Eleven disc blades slit cable in a stripping machine, and this driven shaft carries them. Places are from the middle between its bearings, left negative.

- Bearings: self-aligning 2206, bore 30 mm, from 162 to 182 mm on each side. The left one must slide off by hand; the right one stays on.
- Blades and spacers: bore 40 mm, with keyways for a key 12 by 8 by 280 mm. They fill −143 to 145 mm and come off to the left. Last on the right is a shim 50 mm across.
- A KMK 8 lock nut (M40 by 1.5, 11 mm long) clamps the stack at −143 mm.
- Gear: bore 25 mm, key 8 by 7 by 32 mm, from 203 to 243 mm.
- Cutting force: 1500 N upward on any one blade, from −128 to 138 mm.
- Drive: 28 N m at about 114 rpm.
- 300 a year.

The stack decides the layout: it must be clamped hard, yet come off to the left. So the shaft steps down to the left, from a 54 mm flange at 145 mm, which backs the whole shim, over a 39.95 mm ground seat and the M40 thread to a 30 mm journal. It is turned from C45 and ground on its seats.

The left journal is 29.99 mm, so its bearing slides. The shaft ends 0.5 mm inside that bearing's outer face, and a washer on an M8 end bolt can clamp the ring. The right journal is 30.01 mm for a tight fit, with a circlip groove outside it.

A cut at mid-span is the worst for bending: 750 × 0.172 = 129 N m. Taking only the 35 mm left under the keyway as a round core, that is about 31 MPa. The gear sits on a 25 mm end with its own keyway and a second M8 thread.

The model, in CadQuery:

```python
"""Blade shaft."""

import cadquery as cq

STACK_D = 40
STACK_LEFT = -143
STACK_RIGHT = 145
STACK_KEY, STACK_FLANGE_D, STACK_FLANGE = 280, 54, 6
STACK_SEAT_D = STACK_D - 0.05
STACK_THREAD = (STACK_LEFT - 15, STACK_LEFT - 2)
BEARING_BORE = 30
CLIP_X = 182
ALIGN_WIDTH = 20
SHAFT_GROOVE_D = 28.6
SHAFT_GROOVE = 1.6
JOURNAL_D, PASS_D = BEARING_BORE + 0.01, BEARING_BORE - 0.1  # k6 under the bearing, which slides over the rest
SLIP_JOURNAL_D, BLADE_SHAFT_START = BEARING_BORE - 0.01, 0.5 - CLIP_X  # g6, and short of the ring that an end bolt clamps: the left bearing slides off for a blade change
UNDERCUT, UNDERCUT_UNDER = 2, 0.6  # at ground shoulders: width, and off the diameter
SHOULDER_D = 36
END_D = 25
FIT = 0.03
EDGE = 0.5  # chamfer at the shoulders
TAPPED_CENTRE_D = 11
RELIEF, RELIEF_UNDER = 3, 2.3  # behind a thread of 1.5 pitch: width, and off the diameter
GEAR_WIDTH = 32
GEAR_HUB = 8
GEAR_X = 203
GEAR_KEY = 32
GEAR_LENGTH = GEAR_HUB + GEAR_WIDTH
GEAR_END = GEAR_X + GEAR_LENGTH - 0.5
GEAR_KEY_X = GEAR_X + GEAR_LENGTH / 2
END_BOLT = 8
END_TAP = 20
PITCH = {4: 0.7, 5: 0.8, 6: 1, 8: 1.25, 10: 1.5, 12: 1.75, 16: 2}
TAP_RUN_OUT = 2  # pitches of drilled hole under a blind thread
KEYS = {22: (6, 6, 3.5, 2.8), 25: (8, 7, 4, 3.3), 28: (8, 7, 4, 3.3), 40: (12, 8, 5, 3.3)}


def tap_drill(d):
    return round(d - PITCH[d], 1)


def keyseat(d, length, at):
    """A closed DIN 6885 keyway on the +x side of a shaft along z."""
    width, _, depth, _ = KEYS[d]
    return (
        cq.Workplane("YZ", origin=(d / 2 - depth, 0, at))
        .slot2D(length, width, 90)
        .extrude(depth)
    )


def stepped(start, *steps, edge=1):
    """Half section of a shaft from start through (diameter, end) steps, with chamfered ends; a third size chamfers the shoulder at that step's end."""
    first, (last, end) = steps[0][0], steps[-1]
    points = [(0, start), (first / 2 - edge, start), (first / 2, start + edge)]
    for (d, z, *bevel), (onward, *_) in zip(steps, steps[1:]):
        if not bevel:
            points += [(d / 2, z), (onward / 2, z)]
        elif d < onward:
            points += [(d / 2, z), (onward / 2 - bevel[0], z), (onward / 2, z + bevel[0])]
        else:
            points += [(d / 2, z - bevel[0]), (d / 2 - bevel[0], z), (onward / 2, z)]
    return [*points, (last / 2, end - edge), (last / 2 - edge, end), (0, end)]


def right_journal(width):
    """The right bearing's seat, between an undercut shoulder and a circlip groove, and the gear's beyond it."""
    return [(SHOULDER_D, CLIP_X - width, EDGE), (BEARING_BORE - UNDERCUT_UNDER, CLIP_X - width + UNDERCUT), (JOURNAL_D, CLIP_X), (SHAFT_GROOVE_D, CLIP_X + SHAFT_GROOVE), (PASS_D, GEAR_X, EDGE), (END_D - FIT, GEAR_END)]


SLIP_JOURNAL = [(SLIP_JOURNAL_D, ALIGN_WIDTH - CLIP_X - UNDERCUT), (BEARING_BORE - UNDERCUT_UNDER, ALIGN_WIDTH - CLIP_X, EDGE), (SHOULDER_D, STACK_THREAD[0], 1)]
STACK_SEAT = [(STACK_D, STACK_THREAD[1]), (STACK_D - RELIEF_UNDER, STACK_THREAD[1] + RELIEF), (STACK_SEAT_D, STACK_RIGHT - UNDERCUT), (STACK_D - UNDERCUT_UNDER, STACK_RIGHT, EDGE), (STACK_FLANGE_D, STACK_RIGHT + STACK_FLANGE, EDGE)]
BLADE_SHAFT = stepped(BLADE_SHAFT_START, *SLIP_JOURNAL, *STACK_SEAT, *right_journal(ALIGN_WIDTH))


def tapped_centre(body, face):
    """A centre hole with the thread for an end bolt."""
    return (
        body.faces(face).workplane(origin=(0, 0, 0))
        .hole(tap_drill(END_BOLT), END_TAP + TAP_RUN_OUT * PITCH[END_BOLT])
        .faces(face).workplane(origin=(0, 0, 0))
        .cskHole(END_BOLT, TAPPED_CENTRE_D, 60, END_TAP)
    )


shaft = (
    cq.Workplane("XZ")
    .polyline(BLADE_SHAFT)
    .close()
    .revolve(360, (0, 0, 0), (0, 1, 0))
    .cut(keyseat(STACK_D, STACK_KEY, 0))
    .cut(keyseat(END_D, GEAR_KEY, GEAR_KEY_X))
)
shaft = tapped_centre(shaft, "<Z")
shaft = tapped_centre(shaft, ">Z")

result = shaft
```
